We need the piece that carries the front of a 1/10 racing truck's body shell on two posts. It goes on the front face of the shock tower.

Datum: that face, on the centreline, at the height of its two free holes; x forward, z up along the tower.
- Tower: 4 mm thick, 3.2 mm holes at y = ±12. Behind them are pilot holes, 8 mm deep, for M3 thread-forming screws.
- Other screw heads, 5.7 mm across, stand 1.7 mm proud at y = ±12, z = 9. Stay clear of them.
- Camber links: their inner ball joints, 8.4 mm across, sit at x = 5, y = ±27, z = 0, and the links run outward from there. Stay clear of these too.
- Post seats: centres at x = 18.6, y = ±30.5, z = 2.7. The posts lean 22.5° forward of the tower. Each has a 6 mm foot and takes an M3 x 10 screw from below, which needs 6 mm of thread.

A roll-over puts 25 N on each post. Expect mud, water and knocks. 3,000 a year.

Two posts reached from two screws suggest a fork, and its odd angles suit a moulding: PA6-GF30, which also gives a little in a knock.

Each foot is 6 mm square and 10 mm long, with a 3.2 mm bore. An M3 x 20 screw then passes 10 mm of foot and 4 mm of tower and still has 6 mm of thread. The feet stand 3 mm above the screw line, clear of the heads at 9 mm. A crossbar joins their front ends, and an arm runs from each to its seat, passing 2 mm ahead of the link's ball joint.

The arm is narrowest at its root, about 2.7 mm wide and 6 mm deep: 25 N x 18 mm / (2.7 x 6² / 6) = 28 MPa. At the seats the thickness drops to 4 mm, which leaves the post screws their 6 mm.

The seats are tilted 22.5° to the feet. Side cores form the foot bores, but the 3.4 mm post holes lie at 22.5° to the mould's opening direction, so they are drilled afterwards.

CAD program (CadQuery, mm):

```python
"""Front body mount. The brief's datum lies at x = 42, y = 0, z = 22 here.

FRONT_POST is a place on the level truck. The origin here is the truck's point x = NOSE_X, z = 0, and x here climbs by KICK.
"""

from math import cos, radians, sin, tan
import cadquery as cq

SIDES = (-1, 1)  # right, left
CLEAR = 3.4
PIN_BORE = 3.2
NOSE_X = 265
KICK = 22.5
TOWER_T = 4
FRONT_TOWER_X = 38
FRONT_FORK_SCREW = (12, 22)
FRONT_POST = (311.5, 30.5, 46)
FORK_T = 4
FORK_LEG = 10


def across(half):
    """A whole outline from the half that runs along x."""
    return half + [(x, -y) for x, y in reversed(half)]


kick = radians(KICK)
PLUMB = (sin(kick), 0, cos(kick))  # the way the posts stand
seat_x = (FRONT_POST[0] - NOSE_X) * cos(kick) + FRONT_POST[2] * sin(kick)
seat_y = FRONT_POST[1]
seat_z = FRONT_POST[2] * cos(kick) - (FRONT_POST[0] - NOSE_X) * sin(kick)
FRONT_FORK_LINE = [
    (40, FRONT_FORK_SCREW[1] + 3),
    (52, FRONT_FORK_SCREW[1] + 3),
    *[(seat_x + x, seat_z - x * tan(kick)) for x in (-4, 6)],
]

(y, z), face = FRONT_FORK_SCREW, FRONT_TOWER_X + TOWER_T
front = face + FORK_LEG

plan = across([
    (front - 4, y - 3),
    (face, y - 3),
    (face, y + 3),
    (front - 3, y + 3.5),
    (seat_x - 5, seat_y),
    (seat_x - 2, seat_y + 4.5),
    (seat_x + 3.5, seat_y + 2.5),
    (seat_x + 3.5, seat_y - 3.5),
    (front, y + 4),
])
thicknesses = (FORK_T / cos(kick), FORK_T / cos(kick), 6, 6)
underside = [(x, h - t) for (x, h), t in zip(FRONT_FORK_LINE[::-1], thicknesses)]

profile = cq.Workplane("XZ").polyline(FRONT_FORK_LINE + underside).close().extrude(40, both=True)

pin_bores = (
    cq.Workplane("YZ", origin=(face, 0, 0))
    .pushPoints([(s * y, z) for s in SIDES])
    .circle(PIN_BORE / 2)
    .extrude(FORK_LEG)
)

post_holes = (
    cq.Workplane(cq.Plane(origin=(seat_x, 0, seat_z), xDir=(cos(kick), 0, -sin(kick)), normal=PLUMB))
    .workplane(offset=1)
    .pushPoints([(0, s * seat_y) for s in SIDES])
    .circle(CLEAR / 2)
    .extrude(-7)
)

result = (
    cq.Workplane("XY")
    .polyline(plan)
    .close()
    .extrude(50)
    .edges("|Z")
    .fillet(1.5)
    .intersect(profile)
    .cut(pin_bores)
    .cut(post_holes)
)
```
